- Holds the slide of a microscope in the light; moves with a carrier behind it.
- Datum: top face, at the optical axis.
- Slide: 75 x 26 x 1.2 mm, its middle 2.8 mm behind the axis.
- Two spring clips, 6 mm wide, each on one 2.2 mm screw at ±19.3 mm, 19.5 mm behind, seated 3.0 mm up.
- Carrier: its face is 53.3 mm behind, its top 4.5 mm down. Two 2.2 mm screws at ±6.3 mm, 8.7 mm down. The arm's slot in front of it is 19.6 mm wide.
- Filter wheel below: 50 mm across, 2.4 mm thick, upper face 7.3 mm down, 5.6 mm bore, axis 13.5 mm in front. One 2.2 mm screw with a 12 mm washer holds it on from below. A finger turns its rim from the front. Six notches at 21.5 mm radius take a 3 mm ball on a spring 2.8 mm across and 4.1 mm long.
- Light beam: up to 8 mm across.
- A hand leans on it with 30 N, 8 mm behind the axis.
- 50,000 a year.

A hand's weight acts 45 mm in front of the only support, so depth at the rear matters most. The stage is an ABS shell with a 2 mm top, 74 mm across and 10 mm deep, moulded with its open side down.

A hollow neck, 19 mm wide, clears the slot by 0.3 mm on each side and grows to 22 mm high at the carrier. The screws sit 17.8 mm above its lower edge: 30 x 45.3 / 17.8 = 76 N, or 38 N each. At the neck's shallow root the stress is about 15 MPa. Two ribs carry the load on under the top.

The wheel turns on a 5.4 mm stud. A 3.1 mm bore holds ball and spring, and a small rest opposite keeps the wheel level. The front wall is notched 39 mm wide, so a finger reaches the rim.

The clip bosses rise 3 mm above the top and stop the slide at its back edge. The light passes a 10 mm hole.

The model, in FreeCAD:

```python
"""Stage."""

import FreeCAD as App
import Part
from FreeCAD import Vector
from math import cos, radians, sin, tan

wall, draft, play = 2, 1, 0.1
small_pilot = 1.8
carrier_y = 53.3
carrier_top = 75.5
stage_d, stage_z, stage_h, stage_hole, neck_w, neck_h = 74, 80, 10, 10, 19, 22
neck_screws = [(-6.3, 71.3), (6.3, 71.3)]  # x, and height above the table, like carrier_top and stage_z
wheel_d = 50
wheel_y = -13.5
wheel_z = -9.7
wheel_t = 2.4
wheel_stud = 5.4
notch_w = 39
notch_h = 3
wheel_track = 21.5
slide_size = (75, 26, 1.2)
clip_at = [(-19.3, 19.5), (19.3, 19.5)]
clip_w = 6
clip_legs = [(4, 0), (14.5, -3), (7, -10), (4.5, 35)]  # length and slope, from the screw to the tip
clip_z = slide_size[2] - sum(length * sin(radians(slope)) for length, slope in clip_legs[:3]) - 0.15
ball_d, detent_ramp, detent_depth, detent_spring_l = 3, 30, 0.7, 4.1  # greased
ball_seat = 1  # each ball nests in its spring, which ends this far from the ball's centre
detent_bore = ball_d + play
ball_out = ball_d / 2 / cos(radians(detent_ramp)) - detent_depth


def post(d, z0, z1, at=(0, 0), taper=draft):
    """A round boss or cored hole, d across at z0, that narrows toward z1."""
    h, base, up = abs(z1 - z0), Vector(*at, z0), Vector(0, 0, 1 if z1 > z0 else -1)
    if taper:
        return Part.makeCone(d / 2, d / 2 - h * tan(radians(taper)), h, base, up)
    return Part.makeCylinder(d / 2, h, base, up)


def pad(w, l, z0, z1, at=(0, 0), taper=draft):
    """A rectangular pad or pocket, w by l at z0, that narrows toward z1."""
    h = abs(z1 - z0)
    inset = h * tan(radians(taper))
    x, y = w / 2, l / 2
    solid = Part.makeWedge(-x, 0, -y, -y + inset, -x + inset, x, h, y, y - inset, x - inset)
    turn = App.Rotation(Vector(1, 0, 0), 90 if z1 > z0 else -90)
    solid.Placement = App.Placement(Vector(*at, z0), turn)
    return solid


def rectangle(w, l, x, y, z):
    """A level rectangular wire, w by l, centred on x, y."""
    corners = [(-1, -1), (1, -1), (1, 1), (-1, 1), (-1, -1)]
    return Part.makePolygon([Vector(x + i * w / 2, y + j * l / 2, z) for i, j in corners])


wheel_ball = (wheel_track * cos(radians(30)), wheel_y + wheel_track * sin(radians(30)))
wheel_ball_z = wheel_z + wheel_t + ball_out

top, hub = carrier_top - stage_z, wheel_z + wheel_t + play
stage = post(stage_d + 0.3, -stage_h, 0)
stage = stage.makeFillet(0.8, [e for e in stage.Edges if e.BoundBox.ZMin > -stage_h / 2])

# Hollow neck with a gusset, screwed to the carrier
gusset = [(30, -stage_h), (stage_d / 2 - wall + 0.2, -stage_h), (carrier_y - 3, top - neck_h), (30, top - neck_h)]
gusset_wire = Part.makePolygon([Vector(-neck_w, y, z) for y, z in gusset + gusset[:1]])
gusset_cut = Part.Face(gusset_wire).extrude(Vector(2 * neck_w, 0, 0))
beyond_carrier = Part.makeBox(100, 20, 100, Vector(-50, carrier_y, -50))
stage = (
    stage.fuse(pad(neck_w, 24, -stage_h, top, (0, 45)))
    .fuse(pad(neck_w, 24, -stage_h, top - neck_h, (0, 45), 0.6))
    .cut(pad(neck_w - 3.8, 13.5, top - neck_h, top - wall, (0, carrier_y - wall - 6.75), 0.6))
    .cut(gusset_cut)
    .cut(beyond_carrier)
    .cut(post(stage_d - 2 * wall, -stage_h, -wall))
)
for x, z in neck_screws:
    stage = stage.fuse(pad(4.6, 9, top - wall, z - stage_z - 2.3, (x, carrier_y - 5.5)))
for x, z in neck_screws:
    pilot = post(small_pilot, 0, 8.5, taper=0.6).rotated(Vector(0, 0, 0), Vector(1, 0, 0), 90)
    stage = stage.cut(pilot.translated(Vector(x, carrier_y, z - stage_z)))

stage = (
    stage.cut(pad(notch_w, 14, -stage_h, notch_h - stage_h, (0, -stage_d / 2 + 5), 0))
    .cut(post(stage_hole, 0, -wall, taper=0))
    .cut(post(wheel_d + 2, -stage_h, notch_h - stage_h, (0, wheel_y), 0))  # the notch clears the wheel's ribs
)
for x in (-8.5, 8.5):  # ribs from the neck
    rib = Part.makeLoft([rectangle(1.2, 4, x, 33.5, -stage_h), rectangle(1.4, 56, x, 7.5, -wall)], True)
    stage = stage.fuse(rib)

# Stud and detent for the filter wheel, and opposite the ball a rest that keeps the wheel level
stage = (
    stage.fuse(pad(6, 1.4, -wall, hub, (-wheel_ball[0], 2 * wheel_y - wheel_ball[1])))
    .fuse(post(7.6, -wall, hub, (0, wheel_y)))
    .fuse(post(wheel_stud, hub, wheel_z - play, (0, wheel_y), 0))
    .fuse(post(6.4, -wall, hub + 0.2, wheel_ball))
    .cut(post(small_pilot, wheel_z - play, -wall, (0, wheel_y), 0.6))
    .cut(post(detent_bore, hub, wheel_ball_z + ball_seat + detent_spring_l, wheel_ball, 0))
)
for at in clip_at:
    stage = (
        stage.fuse(post(clip_w, 0, clip_z, at, 2))
        .fuse(post(4.8, -wall, -5.5, at))
        .cut(post(small_pilot, clip_z, -4.2, at, 0.6))
    )

result = stage.removeSplitter()
Part.show(result)
```
